- The part closes the top of the hollow beam inside a mower's rubber track, and carries the drive motor's upright plate.
- Datum: x forward from a point 5 mm ahead of the middle between the idlers, z from the floor.
- Two side plates, outer faces 170 mm apart, end at z 278. The part's top is at z 286.
- Idlers of 130 mm radius and 28 mm rim turn at x −605 and 595, z 190, and stand up through the part. The rear one moves 25 mm forward.
- Beyond the idlers' centres the track's guide horns sweep down, to both sides of the rims.
- A bulkhead below, x 63 to 82, takes a track spring of up to 26.4 kN. Two M20 nuts on its front face need a spanner from above.
- Mud; 100 a year.

A flat S355 plate, 7.94 mm thick, lies on both side plates and is welded along them. Laser cutting gives all the openings in one operation.

The plate runs from x −610 to 596. It stops about at the idlers' centres, because further out the guide horns would strike it. Each end has an open slot 40 mm wide, 6 mm clear of the rim on each side. At z 278 an idler reaches 96 mm from its centre, so the slots end at x −470 and 485. That leaves 14 mm, at the rear with the idler fully forward.

A 50 × 130 mm window just ahead of the bulkhead lets a spanner onto the nuts. It leaves 40 mm of plate: if the top alone took the spring's force, 26,400/(40 × 7.94) = 83 MPa. The side plates share it, so the window needs no edging.

The part in build123d (millimetres):

```python
"""Beam top. Its underside is at z = 0 here, which is 278 above the floor."""

import math
from build123d import *

T8 = 7.94
T19 = 19.05
CUT = Mode.SUBTRACT
IDLER_XS = (-605, 595)
BEAM_OUT = 85
BEAM_XS = (-662, 648)
RECOIL = 25
BULKHEAD_X = 63


def outline(corners):
    """A face through corners (x, y), or (x, y, radius) where they are rounded."""
    points, stops, edges = [Vector(*c[:2]) for c in corners], [], []
    for k, p in enumerate(points):
        back, on = (points[k - 1] - p).normalized(), (points[(k + 1) % len(points)] - p).normalized()
        radius, half = corners[k][2] if len(corners[k]) > 2 else 0, math.radians(back.get_angle(on)) / 2
        reach = radius / math.tan(half)
        stops.append((p + back * reach, p + (back + on).normalized() * (radius / math.sin(half) - radius) if radius else None, p + on * reach))
    for (start, middle, end), following in zip(stops, stops[1:] + stops[:1]):
        if middle is not None:
            edges.append(Edge.make_three_point_arc(start, middle, end))
        if (following[0] - end).length > 1e-6:
            edges.append(Edge.make_line(end, following[0]))
    face = Face(Wire(edges))
    return face if face.normal_at().Z > 0 else -face


def windows(width, height, radius, points):
    with Locations(*points):
        RectangleRounded(width, height, radius, mode=CUT)


rear, front = BEAM_XS[0] + 52, BEAM_XS[1] - 52
slot_ends = IDLER_XS[0] + 110 + RECOIL, IDLER_XS[1] - 110
half = [(rear, 20), (slot_ends[0], 20, 8), (slot_ends[0], -20, 8), (rear, -20), (rear, -BEAM_OUT), (front, -BEAM_OUT), (front, -20), (slot_ends[1], -20, 8)]
with BuildPart() as plate:
    with BuildSketch():
        add(outline(half + [(slot_ends[1], 20, 8), (front, 20), (front, BEAM_OUT), (rear, BEAM_OUT)]))
        windows(50, 130, 10, [(BULKHEAD_X + T19 + 27, 0)])  # for the spanner on the tensioner's nuts
    extrude(amount=T8)

result = plate.part
```
